At the end of a roller brush, a toothed belt links a drive shaft to the roller. One plate must carry the shaft's bearing and close the back of the belt case.

- Datum: the roller's axis, with x toward the shaft, whose axis is at x 112.5. Both shafts are 12 mm.
- The plate lies on the brush hood's end plate. The roller bearing's two M6 bolts pass through both, 24 mm either side of the datum, square to x. Two M4 posts at x 30 and 60 do the same and hold the case.
- The case's rim is a band 66 mm wide, rounded about both axes.
- The shaft's flange bearing has M6 bolts 24 mm either side of its axis, along x. It must move 2 mm each way along x to tension the belt.
- Belt pull on that bearing: 370 N toward the roller, about 9 mm behind the plate.
- Wet; 300 a year.

The shaft's bearing lies beyond the hood's end plate, so this plate has to reach out and hold it alone. The pull acts 9 mm behind it, or 10.7 mm from its middle, and bends it with 4 N m. Across the slots, 59 mm of 3.42 mm sheet has a modulus of 116 mm³, which gives 34 MPa. Stainless 304 yields at about 205.

Its outline is the rim's: 33 mm radius about both axes. It closes the case with no overhang to catch on a panel.

The bearing's bolts run in slots, 6.6 mm wide with 4 mm between end centres, which give the 2 mm each way. The belt is thus tensioned by sliding the bearing, with no idler pulley. The shafts pass through 23 mm holes, so the moving one still clears by 3.5 mm.

The piece is flat, so laser cutting makes all of it, slots included. Tumbling takes off the burrs.

CAD program (FreeCAD, mm):

```python
"""Drive plate."""

import FreeCAD as App
import Part
from FreeCAD import Vector

PLATE_T = 3.42
CLEAR = {3: 3.4, 4: 4.5, 5: 5.5, 6: 6.6, 10: 11}
UNIT_PITCH = 48
UNIT_HOLE = 23
DRIVE_C = 112.5
CASE_R = 33
CASE_POSTS = (30, 60)
BELT_TAKE_UP = 2  # each way, in the slots of the drive shaft's bearing
ROLLER_BOLTS = [(0, -UNIT_PITCH / 2), (0, UNIT_PITCH / 2)]
SHAFT_BOLTS = [(DRIVE_C - UNIT_PITCH / 2, 0), (DRIVE_C + UNIT_PITCH / 2, 0)]


def slot(x1, x2, y, radius):
    a, b = Vector(x1, y - radius, 0), Vector(x2, y - radius, 0)
    c, d = Vector(x2, y + radius, 0), Vector(x1, y + radius, 0)
    edges = [
        Part.LineSegment(a, b).toShape(),
        Part.Arc(b, Vector(x2 + radius, y, 0), c).toShape(),
        Part.LineSegment(c, d).toShape(),
        Part.Arc(d, Vector(x1 - radius, y, 0), a).toShape(),
    ]
    return Part.Face(Part.Wire(edges))


def case_outline(radius):
    return slot(0, DRIVE_C, 0, radius)


def hole(x, y, radius):
    return Part.makeCylinder(radius, PLATE_T, Vector(x, y, 0))


plate = case_outline(CASE_R).extrude(Vector(0, 0, PLATE_T))
cuts = [hole(x, 0, UNIT_HOLE / 2) for x in (0, DRIVE_C)]
cuts += [hole(x, y, CLEAR[6] / 2) for x, y in ROLLER_BOLTS]
# the drive shaft's bearing slides in these to tension the belt
cuts += [
    slot(x - BELT_TAKE_UP, x + BELT_TAKE_UP, y, CLEAR[6] / 2).extrude(Vector(0, 0, PLATE_T))
    for x, y in SHAFT_BOLTS
]
cuts += [hole(x, 0, CLEAR[4] / 2) for x in CASE_POSTS]
plate = plate.cut(cuts)

result = plate
Part.show(result)
```
